This is the body of a small servo motor; we need 8,000 a year. Measure from its front face, z rearward.

- Front flange: seats at z = 0, with a spigot of 48.98 mm, 4.5 long.
- Rear shield: seats at z = 96, with a spigot of 50.48 mm, 4.5 long.
- Each is held by four M4 x 12 screws on a 57 mm circle, at 59° and every 90°, reaching 9.2 mm in.
- Stator: a steel ring 50.09 ±0.01 mm outside, from z = 22 to 44, put in from the rear. Its end turns need 48.7 mm across in front of it.
- Four M5 mounting screws on a 63 mm circle, at 45° and every 90°, have 8.5 mm heads that lie beside your part from z = 0 to 5 and are driven from behind.

Stay within 58 mm square. The stator passes on 1.97 N m and 58 W; the case runs from 5 to 105 °C, in splashes.

The stator must stay gripped when the case is hot, so I shrink it into a 50 H6 bore. That fit strains the wall by up to 0.2 %, about 140 MPa on average, which calls for wrought 6061-T6 rather than a casting.

The outside is the same from end to end, so it is an extruded profile, sawn to 96 mm. It is a cross with 36 mm arms, and 9.2 mm reliefs in its roots clear the M5 heads. The wall there is 1.9 mm over the stator's seat and 4 mm at the middle of the arms. The M4 channels run right through and are tapped 12 mm deep at each end.

The bore steps from 50.5 mm at the rear to 50 and then 49, so the stator passes freely until its seat and stops on a shoulder at z = 22. An undercut clears the shoulder's corner. Powder coat protects the outside.

The part in CadQuery (millimetres):

```python
"""Housing."""

import math
import cadquery as cq

FLANGE = 58
FLANGE_THICK = 7
MOUNT_PCD = 63
SCREW_PCD, SCREW_ANGLE = 57, 59  # the screws that hold both end shields
ARM, ARM_ROOT, ARM_CORNER = 36, 4.25, 2  # cross-shaped section
HEAD_ROOM = 9.2  # in its roots, for the 8.5 heads of the mounting screws
HOUSING_LONG = 96
FRONT_BORE, STATOR_BORE, REAR_BORE = 49, 50, 50.5  # H7, H6 and H7
M4 = 4
M4_CORE = 3.3
HOUSING_THREAD = 12
STACK_AT = 29
STATOR_SEAT_END = 53
RELIEF_R = 0.4


def lean(depth, angle):
    """How far a drafted wall leans over its depth."""
    return depth * math.tan(math.radians(angle))


def polar(radius, angle):
    return radius * math.cos(math.radians(angle)), radius * math.sin(math.radians(angle))


def circle_of(diameter, count, start=0):
    return [polar(diameter / 2, start + 360 * k / count) for k in range(count)]


def arm(length, width):
    return (
        cq.Workplane("XY")
        .box(length, width, HOUSING_LONG, centered=(True, True, False))
        .edges("|Z")
        .fillet(ARM_CORNER)
    )


def drill(points, diameter, depth, start=0):
    return cq.Workplane("XY", origin=(0, 0, start)).pushPoints(points).circle(diameter / 2).extrude(depth)


MOUNT_HOLES = circle_of(MOUNT_PCD, 4, 45)
SHIELD_SCREWS = circle_of(SCREW_PCD, 4, SCREW_ANGLE)
STATOR_SHOULDER = STACK_AT - FLANGE_THICK

housing_bore = (  # from the rear end; the stator's shoulder faces the rear
    cq.Workplane("XZ")
    .moveTo(0, HOUSING_LONG)
    .lineTo(REAR_BORE / 2 + lean(1, 20), HOUSING_LONG)
    .lineTo(REAR_BORE / 2, HOUSING_LONG - 1)
    .lineTo(REAR_BORE / 2, STATOR_SEAT_END - FLANGE_THICK + 1)
    .lineTo(STATOR_BORE / 2, STATOR_SEAT_END - FLANGE_THICK)
    .lineTo(STATOR_BORE / 2, STATOR_SHOULDER + 3)
    .lineTo(STATOR_BORE / 2 + RELIEF_R, STATOR_SHOULDER + 1.5)
    .lineTo(STATOR_BORE / 2 + RELIEF_R, STATOR_SHOULDER + RELIEF_R)
    .tangentArcPoint((STATOR_BORE / 2, STATOR_SHOULDER), relative=False)
    .lineTo(FRONT_BORE / 2, STATOR_SHOULDER)
    .lineTo(FRONT_BORE / 2, 1)
    .lineTo(FRONT_BORE / 2 + lean(1, 20), 0)
    .lineTo(0, 0)
    .close()
    .revolve(360, (0, 0, 0), (0, 1, 0))
)

root = ARM / 2 + 1
housing = (
    arm(FLANGE, ARM)
    .union(arm(ARM, FLANGE))
    .edges("|Z")
    .edges(cq.selectors.BoxSelector((-root, -root, 0), (root, root, HOUSING_LONG)))
    .fillet(ARM_ROOT)
    .cut(drill(MOUNT_HOLES, HEAD_ROOM, HOUSING_LONG))
    .cut(housing_bore)
    # extruded screw channels, tapped at both ends
    .cut(drill(SHIELD_SCREWS, M4_CORE, HOUSING_LONG))
    .cut(drill(SHIELD_SCREWS, M4, HOUSING_THREAD))
    .cut(drill(SHIELD_SCREWS, M4, HOUSING_THREAD, HOUSING_LONG - HOUSING_THREAD))
)

result = housing
```
